This hood closes one track well of a window cleaning robot, held at up to 9 kPa below the air outside, and carries the track's motor and greased gears. From the robot's centre on the glass (X travel, Z off the glass), the well spans X ±49.5, Y −71 to −92; axles along Y at X ±28.75, Z 19 carry a belt of 19 mm outer radius and run in 8 x 6 mm bushes partly sunk in the deck, from Y −47.8 (drive, X +28.75), −65.3 (idler) and −91.7 (both), while the motor lies along X at Y −54, Z 44.5, its face at X −6.4, with a 10 mm pilot and M2.5 holes 8 mm above and below. Gears up to 21.1 mm across turn on 3 x 24 mm pins along Y at X 8.6 and 23.0, Z 31.3; each axle lifts with 37 N at the working suction of 3.8 kPa and with 99 N at 9 kPa, and 30,000 hoods are needed yearly. The deck's top is at Z 17.6, with screw bosses up to Z 19; a foam gasket squeezed to 1.4 mm seals the gap round the well, and a 6 x 10 x 2 mm lip seal at Y −68 to −70 seals the drive axle.

One PC-ABS moulding does both jobs, so the distances between motor and pins don't depend on a joint. It splits from the deck at axle height, Z = 19, and its half seats cap the bushes. The vault's ceiling is at Z = 39.7, 1.7 mm above the belt, with a 2 mm roof.

The gear case has two ceilings: Z = 43.5 over the gear at X 23.0, and Z = 56.5 where the upper motor screw sits at 52.5. Each pin is held at both ends, in a boss on the inner wall and in a rib that hangs from the roof, so the tooth forces don't tilt it.

Six screws hold the hood down against the axles' lift, with one on each side of the gears. Slides form the motor, screwdriver and pin holes. Two windows in the case's roof, with shut-off faces at 3°, let the mould reach the inner bush's cap and a screw lug in the corner; grease goes in through one of them.

The model, in CadQuery:

```python
"""Upper drive housing."""

import cadquery as cq
from math import atan2, cos, degrees, hypot, radians, sin

WALL, DRAFT, SHUT_OFF = 2, 1, 3  # the halves of a mould meet on faces that lean by SHUT_OFF
INSIDE_R = WALL / 2
OUTSIDE_R = INSIDE_R + WALL
SIDES = (1, -1)
CLEAR = 3.3
AXIS_Z = 19
TRACK_Y, WHEEL_X = 81.5, 28.75
WELL_X, WELL_IN, WELL_OUT = 49.5, 71, 92
AXLE_D = 6
AXLE_END = 97.5
BUSH_D = 8
BUSH_L = 6
BUSH_INNER_Y, BUSH_IDLER_Y, BUSH_OUTER_Y = 47.8, 65.3, 91.7
BULGE_Y = 46
SADDLE_HALF, SADDLE_Y = 6.2, 56.7  # the two halves of the inner bush's seat
LIP_D, LIP_W, LIP_Y = 10, 2, 68  # sealing ring G 6 x 10 x 2
INNER_SCREW_Y, CASE_SCREW_X, CASE_LUG = 64.3, -0.6, 3.4  # a screw on each side of the gears holds the housing's inner side down
HOUSING_SCREWS = [(56.5, 86), (-56.5, 86), (0, 99.5), (49.3, 44), (46, INNER_SCREW_Y), (CASE_SCREW_X, INNER_SCREW_Y)]
MODULE = 0.8
PINION_TEETH = 11
CLUSTER_TEETH = 25
OUTPUT_TEETH = 23
WORM_MODULE = 0.6
WORM_TEETH = 32
WORM_PITCH_D = 7.2
CLUSTER_ANGLE = 115
CLUSTER_X = WHEEL_X + MODULE * (OUTPUT_TEETH + PINION_TEETH) / 2 * cos(radians(CLUSTER_ANGLE))
GEAR_Z = AXIS_Z + MODULE * (OUTPUT_TEETH + PINION_TEETH) / 2 * sin(radians(CLUSTER_ANGLE))
WORM_WHEEL_X = CLUSTER_X - MODULE * (CLUSTER_TEETH + PINION_TEETH) / 2
MOTOR_FACE, MOTOR_Y, MOTOR_PITCH = -6.4, 54, 16  # RS-385: 2 x M2.5 at 16, pilot 10
MOTOR_Z = GEAR_Z + (WORM_MODULE * WORM_TEETH + WORM_PITCH_D) / 2
CASE_X0, CASE_X1, CASE_STEP, CASE_IN, CASE_OUT = -4, 40.5, 17, 49.3, 68
CASE_LOW, CASE_HIGH = 43.5, 56.5
PIN_D, PIN_L, PIN_Y, PIN_BOSS, PIN_RIB_Y = 3, 24, 46.2, 3.3, 66.9


def block(x0, x1, y0, y1, z0, z1, r=0, draft=DRAFT, blend=0):
    """A drafted block from z0 to z1, with corner radius r and its far edges blended."""
    profile = cq.Sketch().rect(x1 - x0, y1 - y0)
    if r:
        profile = profile.vertices().fillet(r)
    part = (
        cq.Workplane("XY", origin=((x0 + x1) / 2, (y0 + y1) / 2, z0))
        .placeSketch(profile)
        .extrude(z1 - z0, taper=draft)
    )
    if blend:
        part = part.faces(">Z" if z1 > z0 else "<Z").edges().fillet(blend)
    return part


def vault(x, half, y0, y1, z0, z1, r, draft=DRAFT, blend=0):
    """A drafted block whose top is rounded about Y, and blended into its two ends."""
    part = block(x - half, x + half, y0, y1, z0, z1, draft=draft).faces(">Z").edges("|Y").fillet(r)
    if blend:
        part = part.faces("<Y or >Y").edges("not <Z").fillet(blend)
    return part


def rod(d, a, b):
    way = cq.Vector(b) - cq.Vector(a)
    return cq.Solid.makeCylinder(d / 2, way.Length, cq.Vector(a), way)


def lead_in(d, x, y, z, size=0.4):
    """The chamfer at the mouth of a bore that goes from y along Y."""
    return cq.Solid.makeCone(d / 2 + size, d / 2 - 0.1, size + 0.1, cq.Vector(x, y, z), cq.Vector(0, 1, 0))


def tab(a, b, w, z0, z1):
    """A flat lug with round ends from a to b."""
    dx, dy = b[0] - a[0], b[1] - a[1]
    return (
        cq.Workplane("XY", origin=((a[0] + b[0]) / 2, (a[1] + b[1]) / 2, z0))
        .slot2D(hypot(dx, dy) + w, w, degrees(atan2(dy, dx)))
        .extrude(z1 - z0)
    )


def track_troughs():
    """Seats of the bushes and the lip seal, and room for the drive axle, beside one track well."""
    return [
        rod(d, (x, y0, AXIS_Z), (x, y1, AXIS_Z))
        for x, d, y0, y1 in (
            (WHEEL_X, BUSH_D, BUSH_INNER_Y - 0.1, BUSH_INNER_Y + BUSH_L + 0.1),
            (WHEEL_X, AXLE_D + 1, BUSH_INNER_Y + 1, TRACK_Y),
            (WHEEL_X, LIP_D, LIP_Y, LIP_Y + LIP_W),
            (-WHEEL_X, BUSH_D, BUSH_IDLER_Y - 0.1, TRACK_Y),
            (WHEEL_X, BUSH_D, WELL_OUT - 0.3, BUSH_OUTER_Y + BUSH_L + 0.1),
            (-WHEEL_X, BUSH_D, WELL_OUT - 0.3, BUSH_OUTER_Y + BUSH_L + 0.1),
        )
    ]


def motor_holes():
    return [
        rod(d, (CASE_X0 + 1, MOTOR_Y, MOTOR_Z + dz), (MOTOR_FACE, MOTOR_Y, MOTOR_Z + dz))
        for d, dz in ((10.1, 0), (2.8, MOTOR_PITCH / 2), (2.8, -MOTOR_PITCH / 2))
    ]


def driver_holes():
    """Ways for the screwdriver, which end in flat seats for the motor's screws."""
    return [
        rod(5.6, (CASE_X0, MOTOR_Y, z), (x + 3, MOTOR_Y, z))
        for x, z in ((CASE_STEP, MOTOR_Z + MOTOR_PITCH / 2), (CASE_X1, MOTOR_Z - MOTOR_PITCH / 2))
    ]


def pin_holes():
    """The pins are pressed into both walls, knurl last, so that it bites in the near one; they end blind short of the vacuum."""
    holes = []
    for x in (CLUSTER_X, WORM_WHEEL_X):
        holes += [
            rod(PIN_D - 0.03, (x, PIN_Y - 0.5, GEAR_Z), (x, PIN_Y + PIN_L + 0.1, GEAR_Z)),
            lead_in(PIN_D - 0.1, x, PIN_Y, GEAR_Z, 0.35),
            rod(PIN_D + 0.6, (x, PIN_Y - 0.5, GEAR_Z), (x, PIN_Y, GEAR_Z)),
        ]
    return holes


def grease_window():
    """The gears are greased through it, and the mould reaches down it to the cap of the inner bush; one side is the case's wall, the others shut off."""
    roof = CASE_LOW + WALL
    return block(
        CLUSTER_X - PIN_BOSS - 0.4, WHEEL_X + SADDLE_HALF + 2, CASE_IN - WALL, SADDLE_Y + 2.6, roof, AXIS_Z, draft=SHUT_OFF
    ).intersect(block(CASE_X0, CASE_X1, CASE_IN - 0.3, CASE_OUT, roof, AXIS_Z, draft=0.5))


def screw_window():
    """The screw in the case's corner is driven down it, and the mould reaches down it to that screw's lug; two sides are the case's walls, the others shut off."""
    roof, top, reach = CASE_HIGH + WALL, AXIS_Z + WALL, CASE_LUG + 2.1
    return block(
        CASE_X0 - 6, CASE_SCREW_X + reach, INNER_SCREW_Y - reach, CASE_OUT + 6, roof, top, OUTSIDE_R, SHUT_OFF
    ).intersect(block(CASE_X0 - 0.35, CASE_STEP, CASE_IN, CASE_OUT + 0.35, roof, top, INSIDE_R + 0.5, 0.5))


def make_lower_housing():
    """Hood over one track, with the case for its gears."""
    top = AXIS_Z + WALL
    cases = ((CASE_X1, CASE_LOW), (CASE_STEP, CASE_HIGH))

    body = block(-WELL_X - 4, WELL_X + 4, 62, 101, AXIS_Z, top, 5, 0).union(
        vault(0, WELL_X + WALL, WELL_IN - WALL, WELL_OUT + WALL, AXIS_Z, 41.7, 21.5, blend=OUTSIDE_R)
    )
    # where the hood rises from the plate
    plate = body.faces("|Z").filter(lambda f: abs(f.Center().z - top) < 0.001).val()
    body = body.newObject(plate.innerWires()[0].Edges()).fillet(INSIDE_R)

    for x, y in HOUSING_SCREWS[:3]:
        body = body.union(tab((x, y), (0.88 * x, y if x else 0.92 * y), 7.6, AXIS_Z, top))
    for at, y in zip(HOUSING_SCREWS[3:5], (CASE_IN + 1, INNER_SCREW_Y)):
        body = body.union(tab(at, (CASE_X1, y), 7.6, AXIS_Z, top))
    caps = [(-WHEEL_X, BUSH_IDLER_Y - 2, WELL_IN - 1 + WELL_OUT - WELL_IN)]
    caps = [(-WHEEL_X, BUSH_IDLER_Y - 2, WELL_IN - 1), *[(k * WHEEL_X, WELL_OUT + 1, AXLE_END + 2.3) for k in SIDES]]
    for x, y0, y1 in caps:
        body = body.union(vault(x, 6.2, y0, y1, AXIS_Z, AXIS_Z + 6, 5.5, 2))
    for x, z in cases:
        body = body.union(block(CASE_X0 - WALL, x + WALL, CASE_IN - WALL, CASE_OUT + WALL, AXIS_Z, z + WALL, 2.5, 0.5))
    body = body.union(block(MOTOR_FACE, CASE_X0 - 1, MOTOR_Y - 4, MOTOR_Y + 8, AXIS_Z, MOTOR_Z + 11.5, draft=0))

    body = body.cut(vault(0, WELL_X, WELL_IN, WELL_OUT, AXIS_Z, 39.7, 19.8, 0.5, INSIDE_R))
    for x, z in cases:
        body = body.cut(block(CASE_X0, x, CASE_IN, CASE_OUT, AXIS_Z, z, INSIDE_R + 0.5, 0.5, INSIDE_R))

    # the lug in the case's corner, under its window
    body = body.union(
        block(CASE_X0 - 1.5, CASE_SCREW_X + CASE_LUG, INNER_SCREW_Y - CASE_LUG, CASE_OUT + 1.5, top, AXIS_Z, INSIDE_R)
    ).cut(screw_window())

    # the cap over the whole of the inner bush, bosses and ribs for both ends of the pins, and a cheek beside the cluster gear
    cheek = block(CASE_STEP, CLUSTER_X + PIN_D, SADDLE_Y - WALL, SADDLE_Y, AXIS_Z, GEAR_Z + PIN_D, draft=0.5)
    body = (
        body.cut(grease_window())
        .union(vault(WHEEL_X, SADDLE_HALF, BULGE_Y, SADDLE_Y, AXIS_Z, AXIS_Z + 6, 5.5, 0.5))
        .union(cheek.intersect(grease_window()))
    )
    for x, roof in ((CLUSTER_X, CASE_LOW), (WORM_WHEEL_X, CASE_HIGH)):
        body = body.union(vault(x, PIN_BOSS, PIN_Y - 0.1, CASE_IN - 1, AXIS_Z, GEAR_Z + PIN_BOSS, 3, 0.5)).union(
            block(x - PIN_BOSS, x + PIN_BOSS, PIN_RIB_Y - 0.1, CASE_OUT + 1, roof + 1, GEAR_Z - PIN_BOSS, draft=0.5)
        )

    seal_mouth = rod(LIP_D, (WHEEL_X, CASE_OUT - 1, AXIS_Z), (WHEEL_X, LIP_Y + 1, AXIS_Z))
    for tool in [*track_troughs(), seal_mouth, *motor_holes(), *driver_holes(), *pin_holes()]:
        body = body.cut(tool)
    screws = cq.Workplane("XY", origin=(0, 0, AXIS_Z)).pushPoints(HOUSING_SCREWS).circle(CLEAR / 2).extrude(WALL)
    return body.cut(screws)


def make_upper_housing():
    return make_lower_housing().mirror("XZ")


result = make_upper_housing()
```
